This lid covers the filter basket of a pool robot. The owner lifts it off with wet hands and must see through it that the basket is in. Coordinates in mm: x from the middle, y rearward, z above ground.

- Rests on the shell's rim: z 134.5 at y −169, 140 at −100, 146 at −24; flush with the shell outside. Seven tabs on the rim, 1.9 thick and 4 high, stand inside the dome and locate it; the middle one is at x −9 to 9, y −163.5, its top at z 139.
- Top flush with the deck: z = 204 − x²/500 − y²/2200.
- Deck's front face at y −21.6, with slots 11 wide and 5.5 high at x 0 and ±62, their tops 6.5 under the surface.
- Latch levers 29 wide at (±100.3, −86), turned by 9 degrees, hook down at z 146.5 with up to 27 N.
- Basket's lid at z 185, with two ribs at (±63, −109) that end 0.3 under the dome's top wall; the stream lifts it with up to 15 N.
- Trapped air must escape. Sun, chlorine, knocks in the parcel. 30,000 a year.

It has to be clear and take knocks, which points to polycarbonate, injection moulded with a 2.2 mm wall. It must be a UV-stabilised grade, as the plain one yellows and turns brittle in the sun.

At the back the water must pass on to the pump, so I leave that side open except for a lip that hangs 11.5 under the crown. The lip carries three tongues, 9 wide and 3 long. They enter the deck's slots with 1 mm to spare on each side, and the dome tilts in without aiming.

A ledge for each latch lies at z 146.5. A bead 1 mm high on it gives the hook something to snap over, and a step 3 mm high behind the lever stops the dome from sliding forward.

Six ribs along the back edge end 0.3 above the basket's lid. They hold down its back, and the lid's own two ribs hold down its front, so the stream can't lift the basket further. For the hand there is a curved blade, about 114 wide at its root and 3.2 thick along y, which is 2.2 to 2.7 square to its faces, that leans toward the nose. A hole of about 2.5 mm ahead of it lets the air out only when the nose points up. On a level floor it is too low: the crown's underside is at z 192.1 there and rises to 201.5 at the lip, whose lower edge is at 192.3, so with this hole alone about 50 ml of air would stay trapped, 9 mm deep. A second hole, 6 mm across, therefore goes through the crown at (0, −30), just ahead of the lip, where the underside is at z 201.4. Surface tension would hold the air back in one of 2.5; in one of 6 it holds back a layer less than 3 mm deep, about 4 ml.

CAD program (FreeCAD, mm):

```python
"""Dome."""

import math
import FreeCAD as App
import Part
from FreeCAD import Vector

DRAFT = 1.0
PIN_DRAFT = 0.6
THIN_R = 1
SEAM = [(-230, 131), (-169, 134.5), (-100, 140), (-24, 146), (55, 154.5), (98, 163), (134, 172), (160, 177), (230, 181)]
WELL = [(0, -162.5), (38, -160), (66, -149.5), (80.6, -133), (88.4, -108), (94.6, -65), (100, -26)]
CROWN_Z, CROWN_ACROSS, CROWN_ALONG = 204, 250, 1100
SPLIT_Y, DOME_WALL, DOME_RIM = -22, 2.2, 11.5
TONGUES = (-62, 0, 62)
GRIP_X, GRIP_Z, GRIP_T = 58, 216.5, 3.2
AIR_HOLE, AIR_HOLE_D, NOSE_RIBS = (0, -146), 2.5, (-9, 0, 9)
LIP_HOLE, LIP_HOLE_D = (0, -30), 6  # where the crown's underside is highest; wide enough for air to pass against surface tension
GRIP = ((184, -126, -96.5), (220, -138, -126))  # two levels of the grip's front face: z, y at its ends, y in its middle
LATCH_AT, LATCH_SKEW = (100.3, -86), 9
LEVER_W = 29
LEDGE_Z = 146.5
BASKET_LID_Z = 185
BASKET_PLAY = 0.3
HULL = [
    [(0, -212, 5), (0, -211, 36), (0, -207, 58), (0, -196, 80), (0, -182, 105), (0, -168, 137), (0, -156, 181), (0, -147, 220)],
    [(48, -212, 5), (48, -211, 36), (48, -207, 58), (48, -196, 80), (47, -181, 105), (43, -166, 137), (37, -153, 181), (33, -142, 220)],
    [(90, -214, 5), (90, -213, 36), (90, -208, 59), (89, -193, 79), (86, -173, 105), (77, -152, 138), (68, -136, 181), (60, -126, 220)],
    [(118, -215, 5), (118, -214, 37), (119, -209, 63), (116, -187, 77), (107, -156, 100), (94, -124, 139), (84, -106, 181), (77, -97, 220)],
    [(150, -215, 5), (150, -214, 37), (150, -209, 67), (134, -165, 72), (115, -121, 98), (99, -88, 141), (93, -73, 180), (88, -67, 220)],
    [(200, -191, 5), (195, -171, 41), (164, -120, 83), (128, -100, 84), (118, -69, 107), (105, -49, 143), (102, -41, 182), (97, -38, 220)],
    [(200, -20, 5), (195, -20, 80), (164, -20, 103), (130, -20, 99), (119, -9, 119), (111, -4, 147), (108, -2, 184), (103, 0, 220)],
    [(200, 60, 5), (195, 60, 95), (165, 61, 117), (130, 61, 113), (120, 56, 128), (111, 51, 152), (108, 48, 186), (103, 46, 220)],
    [(200, 181, 5), (195, 166, 90), (165, 136, 133), (132, 126, 129), (119, 113, 140), (109, 104, 162), (105, 98, 190), (101, 92, 220)],
    [(150, 206, 5), (150, 204, 60), (150, 202, 100), (134, 166, 133), (114, 151, 146), (104, 136, 169), (98, 126, 194), (92, 117, 220)],
    [(110, 205, 5), (110, 203, 60), (109, 202, 92), (101, 183, 124), (90, 164, 148), (83, 144, 170), (77, 133, 195), (71, 127, 220)],
    [(56, 204, 5), (56, 202, 60), (55, 201, 88), (52, 187, 118), (48, 172, 147), (45, 156, 173), (41, 145, 197), (38, 136, 220)],
    [(0, 204, 5), (0, 202, 60), (0, 201, 88), (0, 187, 118), (0, 172, 147), (0, 159, 174), (0, 148, 198), (0, 138, 220)],
]


def steps(first, last, count):
    return [first + (last - first) * k / count for k in range(count + 1)]


def lean(height, angle=DRAFT):
    return abs(height) * math.tan(math.radians(angle))


def polar(radius, angle):
    return radius * math.cos(math.radians(angle)), radius * math.sin(math.radians(angle))


def pin(d, z0, z1, at=(0, 0), draft=PIN_DRAFT):
    """A round core pin, d across at z0; it narrows up to z1 by the draft."""
    return Part.makeCone(d / 2, d / 2 - lean(z1 - z0, draft), z1 - z0, Vector(at[0], at[1], z0))


def pad(width, length, z0, z1, at=(0, 0), draft=DRAFT):
    """A block of that size at z0; it narrows up to z1 by the draft, or widens if that is negative."""
    x, y, slope = width / 2, length / 2, lean(z1 - z0, draft)
    block = Part.makeWedge(-x, 0, -y, slope - y, slope - x, x, z1 - z0, y, y - slope, x - slope)
    block.Placement = App.Placement(Vector(at[0], at[1], z0), App.Rotation(Vector(1, 0, 0), 90))
    return block


def outline(points, radii=None):
    """A polygon with sharp corners, or with one radius for each corner."""
    points = [Vector(x, y, 0) for x, y in points]
    corners = []
    for k, (point, radius) in enumerate(zip(points, radii or [0] * len(points))):
        if not radius:
            corners.append([point])
            continue
        before = (points[k - 1] - point).normalize()
        after = (points[(k + 1) % len(points)] - point).normalize()
        half = before.getAngle(after) / 2
        reach = radius / math.tan(half)
        middle = point + (before + after).normalize() * (radius / math.sin(half) - radius)
        corners.append([point + before * reach, middle, point + after * reach])
    edges = []
    for last, corner in zip([corners[-1], *corners], corners):
        edges.append(Part.LineSegment(last[-1], corner[0]).toShape())
        if len(corner) == 3:
            edges.append(Part.Arc(*corner).toShape())
    return Part.Face(Part.Wire(edges))


def across(sketch, x0, x1):
    """A sketch in (y, z), drawn from x0 to x1."""
    place = App.Placement(Vector(x0, 0, 0), App.Rotation(Vector(1, 1, 1), 120))
    return sketch.transformed(place.toMatrix()).extrude(Vector(x1 - x0, 0, 0))


def along(sketch, y0, y1):
    """A sketch in (x, z), drawn from y0 to y1."""
    place = App.Placement(Vector(0, y0, 0), App.Rotation(Vector(1, 0, 0), 90))
    return sketch.transformed(place.toMatrix()).extrude(Vector(0, y1 - y0, 0))


def creases(solid, z0, z1):
    """The sharp inside corners of a solid that have their middle between z0 and z1."""
    found = []
    for edge in solid.Edges:
        faces = solid.ancestorsOfType(edge, Part.Face)
        if len(faces) != 2:
            continue
        point = edge.valueAt((edge.FirstParameter + edge.LastParameter) / 2)
        if not z0 <= point.z <= z1:
            continue
        a, b = [face.normalAt(*face.Surface.parameter(point)) for face in faces]
        # beside an inside corner there is material, beside an outside edge there is none
        if a.cross(b).Length > 0.5 and solid.isInside(point + (a - b) * 0.1, 1e-6, False):
            found.append(edge)
    return found


def both(*solids):
    return [*solids, *Part.Compound(list(solids)).mirror(Vector(0, 0, 0), Vector(1, 0, 0)).Solids]


def mirrored(point):
    return -point[0], point[1], point[2]


def on_spline(points, t):
    """The point at t on the cubic B-spline of these control points, which is mirrored where it ends on x = 0."""
    ends = [mirrored(q) if abs(p[0]) < 1e-9 < abs(q[0]) else [2 * i - j for i, j in zip(p, q)] for p, q in (points[:2], points[:-3:-1])]
    k = min(max(math.floor(t), 0), len(points) - 2)
    f = t - k
    weights = ((1 - f) ** 3, 3 * f ** 3 - 6 * f * f + 4, 1 + 3 * f + 3 * f * f - 3 * f ** 3, f ** 3)
    return [sum(w * p[i] for w, p in zip(weights, [ends[0], *points, ends[1]][k:k + 4])) / 6 for i in range(3)]


def on_cage(cage, u, v, wall=0.0):
    """The point (u, v) of a cage's skin, or wall behind it."""
    step = 1e-5
    lines = [[on_spline(row, v + dv) for row in cage] for dv in (0, step, -step)]
    point, ahead, behind = (Vector(*on_spline(lines[0], u + du)) for du in (0, step, -step))
    rise = Vector(*on_spline(lines[1], u)) - Vector(*on_spline(lines[2], u))
    normal = ((ahead - behind) * (1 / step)).cross(rise * (1 / step)).normalize()
    return point + normal * wall


def flipped(points):
    return [Vector(-p.x, p.y, p.z) for p in points]


def curve(points, tangents):
    """The cubic spline through the points, one unit of its parameter apart, with these derivatives at its ends."""
    first, last, count = points[0], points[-1], len(points)
    poles = [first * 3 + tangents[0], *(p * 6 for p in points[1:-1]), last * 3 - tangents[1]]
    pivots = [2.0, *[4.0] * (count - 2), 2.0]
    for k in range(1, count):
        poles[k] = poles[k] - poles[k - 1] * (1 / pivots[k - 1])
        pivots[k] -= 1 / pivots[k - 1]
    poles[-1] = poles[-1] * (1 / pivots[-1])
    for k in range(count - 2, -1, -1):
        poles[k] = (poles[k] - poles[k + 1]) * (1 / pivots[k])
    poles = [first, first + tangents[0] * (1 / 3), *poles[1:-1], last - tangents[1] * (1 / 3), last]
    spline = Part.BSplineCurve()
    spline.buildFromPolesMultsKnots(poles, [4, *[1] * (count - 2), 4], [float(k) for k in range(count)], False, 3)
    return spline.toShape()


def hull_skin(wall=0.0):
    """The robot's body from the floor to above the deck, wall inside its skin."""
    rings, levels = [], steps(0, len(HULL[0]) - 1, 21)
    for v in levels:
        half = [on_cage(HULL, u, v, -wall) for u in steps(0, len(HULL) - 1, 36)]
        if v in (levels[0], levels[-1]):
            half = [Vector(p.x, p.y, HULL[0][round(v)][2]) for p in half]
        ways = [Vector(half[1].x, 0, 0), Vector(-half[-2].x, 0, 0)]
        rings.append(Part.Wire([curve(half, ways), curve(flipped(half[::-1]), ways[::-1])]))
    return Part.makeLoft(rings, True, False, False, 8)


def crown(depth=0.0):
    """All that lies depth under the crown, the surface of the dome's top."""
    half, rise = polar(CROWN_ACROSS - depth, 60)
    sections = []
    for y in steps(-210, 150, 4):
        top = crown_at(0, y) - depth
        low = top - (CROWN_ACROSS - depth) + rise
        arc = Part.Arc(Vector(-half, y, low), Vector(0, y, top), Vector(half, y, low)).toShape()
        sides = Part.makePolygon([Vector(half, y, low), Vector(half, y, 90), Vector(-half, y, 90), Vector(-half, y, low)])
        sections.append(Part.Wire([arc, *sides.Edges]))
    return Part.makeLoft(sections, True, False, False, 8)


def crown_at(x, y):
    return CROWN_Z - x * x / (2 * CROWN_ACROSS) - y * y / (2 * CROWN_ALONG)


def under_seam(depth=0.0):
    """All that lies depth under the seam between the shell and what covers it."""
    line = [Vector(y, z - depth, 0) for y, z in SEAM]
    spline = Part.BSplineCurve()
    spline.interpolate(line)
    sides = Part.makePolygon([line[-1], Vector(line[-1].x, 0, 0), Vector(line[0].x, 0, 0), line[0]])
    return across(Part.Face(Part.Wire([spline.toShape(), *sides.Edges])), -160, 160)


LATCH = App.Placement(Vector(*LATCH_AT, 0), App.Rotation(Vector(0, 0, 1), -LATCH_SKEW)).toMatrix()


def ahead_of_grip(depth):
    """All that lies ahead of the grip's front face, or of one at that depth behind it."""
    levels, x = [], GRIP_X + 2
    for z, ends, middle in GRIP:
        corners = [Vector(x, ends + depth, z), Vector(x, -200, z), Vector(-x, -200, z), Vector(-x, ends + depth, z)]
        arc = Part.Arc(corners[-1], Vector(0, middle + depth, z), corners[0]).toShape()
        levels.append(Part.Wire([arc, *Part.makePolygon(corners).Edges]))
    return Part.makeLoft(levels, True, True)


def dome_grip():
    """A curved blade that leans toward the nose."""
    face = outline([(-GRIP_X, 186), (GRIP_X, 186), (GRIP_X - 5, GRIP_Z - 4), (0, GRIP_Z + 0.5), (5 - GRIP_X, GRIP_Z - 4)], [0, 0, 4, 400, 4])
    return ahead_of_grip(GRIP_T).common(along(face, -160, -80)).cut([ahead_of_grip(0), crown(1)])


def dome_back(y, draft=PIN_DRAFT):
    """All that lies ahead of the dome's back face, or of one y behind it."""
    return across(outline([(-210, 110), (SPLIT_Y + y + lean(65, draft), 110), (SPLIT_Y + y - lean(65, draft), 240), (-210, 240)]), -140, 140)


def air_holes():
    return [pin(AIR_HOLE_D + 0.1, 188, 200, AIR_HOLE), pin(LIP_HOLE_D + 0.1, 198, 210, LIP_HOLE)]


def make_dome():
    back = SPLIT_Y - 0.2
    dome = hull_skin(0).common(crown(0)).common(dome_back(0)).Solids[0]
    dome = dome.makeFillet(2.5, [edge for edge in dome.Edges if edge.BoundBox.ZMin > 175 and edge.CenterOfMass.y < back - 5])
    # ledges that the latches snap over; a step behind each lever keeps the dome from sliding forward
    ledge = pad(10.2, LEVER_W + 3, 130, LEDGE_Z, (0.1, 1.5))
    step = pad(9.4, 2.2, LEDGE_Z, LEDGE_Z + 3, (0.1, LEVER_W / 2 + 1.5))
    bead = along(outline([(2.3, LEDGE_Z), (4.85, LEDGE_Z), (4.75, LEDGE_Z + 1), (4.3, LEDGE_Z + 1)]), -10, 10)
    dome = dome.fuse(both(*[solid.transformed(LATCH) for solid in (ledge, step, bead)])).removeSplitter()
    inside = crown(DOME_WALL).common(dome_back(-DOME_WALL - 0.3, -PIN_DRAFT)).fuse(crown(DOME_RIM))
    dome = dome.cut(hull_skin(DOME_WALL).common(inside))
    dome = dome.makeFillet(THIN_R, creases(dome, 170, 210))
    dome = dome.fuse(dome_grip()).removeSplitter()
    dome = dome.makeFillet(THIN_R, sorted(creases(dome, 190, GRIP_Z), key=lambda edge: edge.Length)[-2:])
    dome = dome.cut(both(pad(9, LEVER_W - 1, 130, LEDGE_Z - DOME_WALL, (-2, 1.5)).transformed(LATCH)))
    # ribs along the back edge keep the basket from lifting
    roof = crown(1)
    dome = dome.fuse([pad(1.3, 15, BASKET_LID_Z + BASKET_PLAY, 210, (x, back - 9), -PIN_DRAFT).common(roof) for x in (-46, -30, -14, 14, 30, 46)]).removeSplitter()
    # three ribs in the nose stand over the shell's middle tab, and two holes let the air out: one ahead of the grip when the nose points up, one ahead of the lip on a level floor
    skin = hull_skin(DOME_WALL / 2)
    dome = dome.fuse([pad(1.3, 8, 139.4, 156, (x, WELL[0][1] - 3.6), -PIN_DRAFT).common(skin) for x in NOSE_RIBS]).removeSplitter()
    dome = dome.cut(air_holes())
    tongues = []
    for x in TONGUES:
        z = crown_at(x, SPLIT_Y)
        tongues.append(across(outline([(back - 1, z - 10.3), (back + 3, z - 10.3), (back + 3, z - 9.6), (back, z - 6.6), (back - 1, z - 6.6)]), x - 4.5, x + 4.5))
    dome = dome.fuse(tongues).removeSplitter()
    return dome.cut(under_seam(-0.02))


result = make_dome()
Part.show(result)
```
